Base and lid of a toy suitcase, 100,000 a year, must hold a 200 × 150 × 70 mm box and 2.5 kg within 280 × 220 × 100 mm, open flat 5,000 times, stand on the back end and offer a 45 mm square for a sticker. From the middle of the front rim, a folding handle, pulled with 90 N, pivots on the base 5.5 mm back and 7 mm down; its 7 mm legs lie 43.3 to 48.8 mm to each side, with 5 mm pins inward to 39.3 mm and 1.2 mm toes. A clasp on each side slides along the rim to tie lid to base, its mouth at 53 mm locked and 62 mm open; its channel, 31.5 mm long, 9.3 mm high and 2.25 to 4.15 mm out, and the 6.2 mm slot behind it widen to 10 mm at the mouth. Two teeth, 9.5 to 12 mm in from the mouth, narrow the slot to 3.6 mm.

Five thousand openings and one large part a case point to polypropylene, injection moulded lying open, with a living hinge 0.3 mm thick and 154 mm long. The walls are 1.5 mm, corrugated by nineteen ribs so that they carry 2.5 kg without more thickness; five ribs of the lid stop short for the sticker. A lip on the base enters the lid's band with 0.5 mm of play a side, for shells that shrink unlike.

The handle's pins sit in saddles 5.4 mm wide, in pocket walls that slope by 5° and spread the legs as they are pushed up. The toes hook behind these walls.

For each clasp the lid has a T rail with a head 9 mm high, and a block that lands on a lug of the base. Locked, the channel wraps both. A barb on the rail's neck keeps the clasp on.

Four skids stand 3.2 mm proud at the back and keep the folded hinge off the floor. They are staggered, so that they pass each other in the mould.

The model, in build123d:

```python
"""Body. Base, web and lid in one piece. It is moulded flat, at an opening of 180, and then folded.

Each shell is built with its rim on z = 0, its depth along +z and its front toward -y, so the middle of its front rim
is at (0, FRONT, 0). The two are then placed about the hinge, where the model has its origin, at an opening of 132.
"""

import functools
import math
from build123d import *

WIDTH, LENGTH = 250, 190
FRONT = -LENGTH / 2
CORNER_R, SIDE_R = 30, 1200  # the short sides are slightly crowned
TUB_CORNER_R, FLOOR_R = 26, 22
BASE_DEPTH, LID_DEPTH = 51, 35.5
INSET, LID_SETBACK = 3, 2.5  # the wall behind the face of the rim band; the lid's front wall lies further in
WALL = 1.5
WALL_DRAFT, DRAFT = 3, 1
PLAY, ROOT_R = 0.2, 0.4  # running clearance, and the small radius in the main inside corners
BASE_BAND, LID_BAND, STEP_R = 7, 6, 1
RIM, LIP, LIP_HEIGHT = 1.2, 1.1, 4
RIM_PLAY = 0.5  # on each side of the lip, for shells that shrink unlike
LIP_INSIDE = RIM + RIM_PLAY + LIP
LIP_GAP = (34.5, 45)  # over each handle pin
RIB_PITCH, RIBS_A_SIDE, RIB_HEIGHT = 10, 9, 1.5
FOOT_X, FOOT_WIDTH, FOOT_R, FOOT_EDGE_R = 60, 30.5, 5.5, 4
BASE_FOOT_Y, LID_FOOT_Y = 54, 61.5
RIB_TO_FOOT = {-1: 4, 0: 6, 1: 4}  # the three ribs that end before a foot
LABEL_RIBS, LABEL_Y = range(-7, -2), (6.5, 64)
BASE_SKID_X, LID_SKID_X = 9 * RIB_PITCH, 8 * RIB_PITCH
SKID, SKID_OUT, SKID_NOSE = 2, 3.2, 4  # thickness, height over the band, and length of the slope at the rim
BASE_GATE, LID_GATE = (RIB_PITCH / 2, -40), (RIB_PITCH / 2, 10)
GATE_PAD, GATE_PAD_HEIGHT, GATE_SPOT, DRILL_POINT = 7, 1, 4.5, 118  # lower than the ribs; the base's sprue is drilled off, the lid's valve shuts flush
HINGE_LENGTH, HINGE_GAP = 154, 2  # the gap leaves steel between each skid and the other shell
WEB, LAND, RELIEF = 0.3, 1.5, 0.15
OPEN = 132
LUG_X, LUG_OUT, LUG_HEIGHT = (54, 60), 3.5, 4.7
LEAD_IN = 0.5
NOTCH_LENGTH, NOTCH_DEPTH = 7.5, 3.5
RAIL_X, RAIL_HALF, RAIL_NOSE = (LUG_X[1] + 0.3, 84.5), 4.5, 2
RAIL_OUT = (2.4, 4)  # back and front of the rail's head, its back
TRACK, DETENT, BARB = 1.8, 2.15, 2.8  # half heights of the rail's neck
RAMP, RIDGE_FALL, BARB_FALL, KEY_LENGTH = 1.8, 0.2, 0.3, 6.5
CLASP_LENGTH = 33
CLASP_BACK = 0.3
CHANNEL_LENGTH = CLASP_LENGTH - WALL
SLOT_HALF, TOOTH_X = 3.1, (8, 9.5, 12)  # the slot between the clasp's lips, and their teeth
PAD_X, PAD_HEIGHT = (5 * RIB_PITCH, 9 * RIB_PITCH), 1.3  # thickens the lid's shoulder behind each rail
TRAVEL = 9
LOCKED_X = RAIL_X[1] - CHANNEL_LENGTH
APRON_DEPTH, APRON_R = 12.5, 2.5
PIVOT_Y, PIVOT_Z = FRONT + 5.5, 7
LEG_X = (43.3, 48.8)
THICK = 7
PIN_D = 5
PIN_LENGTH = 4
LEG_PLAY, POCKET_RAMP = 0.3, 5  # the pocket's inner wall slopes, and spreads the legs as they are pushed up
POCKET_X = (LEG_X[0] - LEG_PLAY, LEG_X[1] + PIN_LENGTH)  # wider than the leg below the band, so that it can spring out
CHEEK_X, CHEEK = 49.5, 1.4  # the band closes in on the leg, and backs it when it is raised
POCKET_R, SEAT_R, PIN_TIP = THICK / 2 + LEG_PLAY, PIN_D / 2 + PLAY, LEG_X[0] - PIN_LENGTH
RIM_Z = BASE_DEPTH + RIB_HEIGHT
HINGE = Axis((0, LENGTH / 2 + HINGE_GAP, RIM_Z), (1, 0, 0))


def shell_places(opening):
    """Base and lid in the body's frame: its origin is on the hinge, and y = 0 halves the angle between the shells."""
    to_hinge = Pos(Y=-HINGE.position.Y)
    return Rot(X=opening / 2 - 90) * Rot(Y=180) * to_hinge, Rot(X=-opening / 2 - 90) * to_hinge


def drafted(outline, z0, z1, angle=DRAFT):
    """The outline, standing from z0 to z1 and narrowing on the way; a negative angle widens it."""
    way = Vector(0, 0, z1 - z0).normalized()
    with BuildPart() as prism:
        extrude(Pos(Z=z0) * outline, abs(z1 - z0), dir=way)
        draft(prism.faces().sort_by(Axis.Z)[1:-1], Plane((0, 0, z0), z_dir=way), angle)
    return prism.part


def block(x, y, z, radius=0, angle=DRAFT):
    """A drafted block between two values each of x, y and z."""
    with BuildSketch() as outline:
        with Locations((sum(x) / 2, sum(y) / 2)):
            Rectangle(abs(x[1] - x[0]), abs(y[1] - y[0]))
        if radius:
            fillet(outline.vertices(), radius)
    return drafted(outline.sketch, *z, angle)


def pair(shape):
    """A feature and its mirror image on the other side of the case."""
    return [shape, shape.mirror(Plane.YZ)]


def plan(inset, radius=None, setback=0):
    """The case's outline, drawn in by inset, and at the front by setback more."""
    with BuildSketch() as outline:
        with Locations((0, setback / 2)):
            Rectangle(2 * WIDTH, LENGTH - 2 * inset - setback)
        for side in (-1, 1):
            with Locations(Location((side * (SIDE_R - WIDTH / 2), 0), 90)):
                Circle(SIDE_R - inset, mode=Mode.INTERSECT)
        fillet(outline.vertices(), radius or CORNER_R - inset)
    return outline.sketch


def foot_sides(skin):
    return FOOT_X - FOOT_WIDTH / 2 + skin, FOOT_X + FOOT_WIDTH / 2 - skin


@functools.cache
def rib(depth, setback, radius, end, side):
    """A bead down the front (-1) or back (1) wall and along the floor, to a round tip at y = end or else right across."""
    floor, lean = depth - WALL, math.tan(math.radians(WALL_DRAFT))
    back = [(LENGTH / 2 - INSET - WALL - z * lean, z) for z in (2 * WALL, floor)]
    front = [(setback - y, z) for y, z in back]
    points = (front if side < 0 else back) + (back[::-1] if end is None else [(end + side * RIB_HEIGHT, floor)])
    with BuildPart() as bead:
        with BuildLine(Plane.YZ) as path:
            FilletPolyline(points, radius=FLOOR_R - WALL)
        with BuildSketch(Plane((0, *points[0]), x_dir=(0, -side, -lean), z_dir=(0, -side * lean, 1))):
            Circle(radius)
        sweep(path=path.line)
        if end is not None:
            with Locations(Plane((0, *points[-1]), x_dir=(0, 0, -1), z_dir=(0, -side, 0))):
                Sphere(radius, arc_size1=0, align=None)
    return bead.part


def rib_runs(foot_y, label):
    """Each run of rib as (number from the middle, y of its tip, the wall that it starts on)."""
    for n in range(-RIBS_A_SIDE, RIBS_A_SIDE + 1):
        gap = RIB_TO_FOOT.get(abs(n) - FOOT_X // RIB_PITCH)
        if n in label:
            yield n, LABEL_Y[0], -1
            if gap is None:
                yield n, LABEL_Y[1], 1
        else:
            yield n, None if gap is None else foot_y - gap, -1


def tray(band, skin, depth, foot_y, setback=0, label=()):
    """A shell's outside (skin = 0) or its room (skin = WALL): rim band, tub, two feet and the ribs."""
    with BuildPart() as foot:
        back = LENGTH / 2 - LIP_INSIDE + WALL
        add(block(foot_sides(skin), (foot_y + skin, back - skin), (0, depth + RIB_HEIGHT - skin), FOOT_R - skin))
        fillet(foot.edges().group_by(Axis.Z)[-1], FOOT_EDGE_R - skin)
    with BuildPart() as form:
        add(drafted(plan(INSET + skin, TUB_CORNER_R - skin, setback), 0, depth - skin, WALL_DRAFT))
        fillet(form.edges().group_by(Axis.Z)[-1], FLOOR_R - skin)
        add(band)
        step = form.faces().filter_by(Plane.XY).sort_by(Axis.Z)[1]
        proud, root = (step.inner_wires()[0], step.outer_wire())[::1 if skin else -1]
        fillet(proud.edges(), STEP_R)
        fillet(root.edges(), ROOT_R)
        add(pair(foot.part))
        add([Pos(X=n * RIB_PITCH) * rib(depth, setback, RIB_HEIGHT + WALL - skin, end, side) for n, end, side in rib_runs(foot_y, label)])
    return form.part


def skid_nose(x):
    """The wedge that is taken off a skid at the rim."""
    with BuildPart() as nose:
        add(block((x - SKID / 2, x + SKID / 2), (LENGTH / 2, LENGTH / 2 + SKID_OUT), (SKID_NOSE, 0), angle=-WALL_DRAFT))
        split(bisect_by=Plane((0, LENGTH / 2, 0), z_dir=(0, SKID_NOSE, -SKID_OUT)))
    return nose.part


def skid(x, depth):
    """A fin on a rib of the back wall, which stands proud of the folded hinge."""
    with BuildPart() as fin:
        add(block((x - SKID / 2, x + SKID / 2), (LENGTH / 2 - FLOOR_R, LENGTH / 2 + SKID_OUT), (0, depth - FLOOR_R / 2), angle=DRAFT / 2))
        fillet(fin.edges().group_by(Axis.Z)[-1].sort_by(Axis.Y)[-1], FOOT_EDGE_R)
        fillet(fin.edges().filter_by(GeomType.ELLIPSE), ROOT_R)
        add(skid_nose(x), mode=Mode.SUBTRACT)
    return fin.part


def gate_pad(at, depth):
    """A low pad between two ribs."""
    with BuildPart() as pad:
        with BuildSketch(Plane((*at, depth))):
            Circle(GATE_PAD / 2)
        extrude(amount=GATE_PAD_HEIGHT, taper=WALL_DRAFT)
    return pad.part


def gate_spot(at, depth):
    """The hollow that the drill's point leaves in the base's pad."""
    point = GATE_SPOT / 2 / math.tan(math.radians(DRILL_POINT / 2))
    with BuildPart() as spot:
        with Locations((*at, depth + GATE_PAD_HEIGHT - point / 2)):
            Cone(0, GATE_SPOT / 2, point)
    return spot.part


def hinge_half():
    """A shell's shoulder and its half of the web, out to the fold line: a flat relief inside, a round groove outside."""
    root = -HINGE_GAP - RIM / 2
    with BuildPart() as half:
        with BuildSketch(Plane.YZ):
            with Locations((HINGE.position.Y, 0)):
                Polygon((root, 0), (-LAND / 2 - RELIEF, 0), (-LAND / 2, RELIEF), (0, RELIEF), (0, WALL), (root, WALL), align=None)
            with Locations((HINGE.position.Y, RELIEF + WEB + LAND)):
                SlotOverall(2 * LAND, LAND, rotation=90, mode=Mode.SUBTRACT)
        extrude(amount=HINGE_LENGTH / 2, both=True)
    return half.part


def lip():
    """The base's upright lip, broken at the feet and over the handle pins."""
    with BuildPart() as ring:
        add(drafted(plan(RIM + RIM_PLAY), 0, -LIP_HEIGHT))
        add(drafted(plan(LIP_INSIDE), 0, -LIP_HEIGHT, -DRAFT), mode=Mode.SUBTRACT)
        for x, y in ((LIP_GAP, FRONT), (foot_sides(WALL), -FRONT)):
            add(pair(block(x, (y - 2 * INSET, y + 2 * INSET), (0, -LIP_HEIGHT), angle=-WALL_DRAFT)), mode=Mode.SUBTRACT)
        fillet(ring.edges().group_by(Axis.Z)[0].filter_by(Axis.Y), WALL)
        fillet(ring.edges().group_by(Axis.Z)[0].filter_by(lambda edge: edge.length > LIP), LIP / 3)
    return ring.part


def channel(skin):
    """A pocket (skin = 0) or the wall round it (skin = WALL): upright, with a round top about the handle's axis."""
    radius = POCKET_R + skin
    ramp = Plane((POCKET_X[0], 0, PIVOT_Z - POCKET_R), z_dir=Vector(1, 0, 0).rotate(Axis.Y, -POCKET_RAMP))
    with BuildPart() as form:
        add(block((LIP_GAP[0], POCKET_X[1] + skin), (FRONT - 1, PIVOT_Y + radius), (PIVOT_Z - radius, BASE_DEPTH), angle=-DRAFT / 2))
        fillet(form.edges().group_by(Axis.Z)[0].sort_by(Axis.Y)[-1], radius)
        split(bisect_by=ramp.offset(-skin))
    return form.part


def handle_pocket():
    """Room for a leg, which is only as wide as the leg where it comes through the band."""
    with BuildPart() as pocket:
        add(channel(0))
        add(block((CHEEK_X, LUG_X[1]), (FRONT - 2, FRONT + CHEEK), (0, BASE_BAND + 1)), mode=Mode.SUBTRACT)
    return pocket.part


def pin_seat():
    """A saddle in the pocket's inner wall, open toward the gap in the lip."""
    with BuildPart() as seat:
        add(block((PIN_TIP, POCKET_X[0]), (PIVOT_Y - SEAT_R, PIVOT_Y + SEAT_R), (PIVOT_Z + SEAT_R, 0), angle=-DRAFT))
        fillet(seat.edges().group_by(Axis.Z)[-1].filter_by(Axis.X), PIN_D / 2)
    return seat.part


def key_notch():
    return block((LUG_X[1], LUG_X[1] + NOTCH_LENGTH), (FRONT - 1, FRONT + WALL), (0, NOTCH_DEPTH))


def lug(end):
    """The base's catch lug, or the lid's block that lands on it. The lug's bevel leads the clasp on."""
    with BuildPart() as catch:
        add(block((LUG_X[0], end), (FRONT - LUG_OUT, FRONT + RIM / 2), (0, LUG_HEIGHT)))
        chamfer(catch.edges().group_by(Axis.Z)[-1].sort_by(Axis.X)[-1], LEAD_IN)
        add(block((LUG_X[0] + WALL, end - WALL), (FRONT - LUG_OUT + WALL, FRONT - PLAY), (LUG_HEIGHT, WALL)), mode=Mode.SUBTRACT)  # cored
    return catch.part


def rail():
    """A T rail centred on the rim's plane. Its neck has a ridge between the clasp's two places, and a barb that ends its travel."""
    locked, opened, end = LOCKED_X + TOOTH_X[2], LOCKED_X + TRAVEL + TOOTH_X[2], RAIL_X[1] - SLOT_HALF
    tooth = TOOTH_X[2] - TOOTH_X[1]
    edge = [(locked, TRACK), (locked + RAMP, DETENT), (opened - tooth - RAMP, DETENT), (opened - tooth, TRACK),
            (opened, TRACK), (opened, BARB), (opened + tooth, BARB), (end, TRACK), (end, 0)]
    neck = Plane.XZ.offset(CLASP_BACK - FRONT)
    with BuildPart() as tee:
        add(block(RAIL_X, [FRONT - out for out in RAIL_OUT], (0, RAIL_HALF)))
        fillet(tee.edges().group_by(Axis.Z)[-1].sort_by(Axis.X)[-1], RAIL_HALF - 0.1)
        fillet(tee.faces().sort_by(Axis.Y)[0].edges().sort_by(Axis.Z)[-1], ROOT_R)
        with BuildSketch(neck):
            Polygon((RAIL_X[0], 0), (RAIL_X[0], TRACK), *edge, align=None)
        extrude(amount=RAIL_OUT[0], dir=(0, -1, 0))
        for start, stop, top, fall in ((locked, opened - tooth, DETENT, RIDGE_FALL), (opened, end, BARB, BARB_FALL)):
            with BuildSketch(Plane.YZ.offset(start)):  # ridge and barb are highest by the band, where the clasp springs most easily
                Polygon((FRONT - CLASP_BACK, top), (FRONT - RAIL_OUT[0], top), (FRONT - RAIL_OUT[0], top - fall), align=None)
            extrude(amount=stop - start, dir=(1, 0, 0), mode=Mode.SUBTRACT)
        mirror(about=Plane.XY)
        with BuildSketch(neck):  # the root, on the lid's side only
            Polygon((RAIL_X[0], 0), (RAIL_X[0], TRACK), *edge, align=None)
        extrude(amount=RIM, dir=(0, 1, 0))
        with BuildSketch(neck):  # a key that drops into the base's notch
            with Locations((RAIL_X[0], -TRACK)):
                Rectangle(KEY_LENGTH, TRACK, align=Align.MIN)
        extrude(amount=RIM, dir=(0, 1, 0))
        with BuildSketch(neck):  # the nose leads the rail past the base's lug
            with Locations((RAIL_X[0], -RAIL_HALF)):
                Polygon((0, 0), (RAIL_NOSE, 0), (0, RAIL_HALF - LEAD_IN), align=None)
        extrude(amount=RAIL_OUT[1], both=True, mode=Mode.SUBTRACT)
        add(lug(RAIL_X[0] + LEAD_IN))
    return tee.part


def base_shell():
    behind, floor = FRONT + 3 * INSET, APRON_DEPTH - WALL
    with BuildPart() as room:
        add(tray(drafted(plan(LIP_INSIDE), 0, BASE_BAND - WALL), WALL, BASE_DEPTH, BASE_FOOT_Y))
        add(block((-POCKET_X[0], POCKET_X[0]), (FRONT + LIP_INSIDE, behind), (0, floor)))
        # Room for the toes is open to the core, so the pins' tips lie bare in the lip's gaps
        add(pair(block((PIN_TIP - 1, POCKET_X[0] - 1), (FRONT + CHEEK, behind), (0, floor))))
        add(pair(channel(WALL)), mode=Mode.SUBTRACT)
    with BuildPart() as apron:
        add(block((-LEG_X[0], LEG_X[0]), (FRONT, behind), (0, APRON_DEPTH)))
        fillet(apron.edges().group_by(Axis.Z)[-1].filter_by(Axis.Y), APRON_R)
    with BuildPart() as base:
        add(tray(drafted(plan(0), 0, BASE_BAND), 0, BASE_DEPTH, BASE_FOOT_Y))
        add([apron.part, gate_pad(BASE_GATE, BASE_DEPTH), *pair(skid(BASE_SKID_X, BASE_DEPTH))])
        add([room.part, gate_spot(BASE_GATE, BASE_DEPTH)], mode=Mode.SUBTRACT)
        add([*pair(handle_pocket()), *pair(pin_seat()), *pair(key_notch())], mode=Mode.SUBTRACT)
        add([lip(), hinge_half(), *pair(lug(LUG_X[1]))])
    return base.part


def lid_shell():
    sizes = (LID_DEPTH, LID_FOOT_Y, LID_SETBACK, LABEL_RIBS)
    fence_y = FRONT + LIP_INSIDE + RIM_PLAY
    with BuildPart() as fence:  # it stands just inside the base's lip
        add(block((LUG_X[0], RAIL_X[1]), (fence_y, fence_y + LIP), (LID_BAND - WALL, 0)))
        fillet(fence.edges().group_by(Axis.Z)[0].filter_by(Axis.X), LIP / 3)
    with BuildPart() as lid:
        add(tray(drafted(plan(0), 0, LID_BAND), 0, *sizes))
        add(pair(block(PAD_X, (FRONT + 2 * PLAY, FRONT + 3 * INSET), (LID_BAND - WALL, LID_BAND + PAD_HEIGHT))))
        add([gate_pad(LID_GATE, LID_DEPTH), *pair(skid(LID_SKID_X, LID_DEPTH))])
        add(tray(drafted(plan(RIM), 0, LID_BAND - WALL), WALL, *sizes), mode=Mode.SUBTRACT)
        add([hinge_half(), *pair(rail()), *pair(fence.part)])
    return lid.part


opening = OPEN

base_place, lid_place = shell_places(opening)
with BuildPart() as body:
    add([base_place * base_shell(), lid_place * lid_shell()])
    if opening < 180:
        with BuildSketch(Plane.XZ.rotated((opening / 2 - 90, 0, 0))):
            with Locations((0, -RELIEF - WEB / 2)):
                Rectangle(HINGE_LENGTH, WEB)
        revolve(axis=Axis.X, revolution_arc=180 - opening)

result = body.part
```
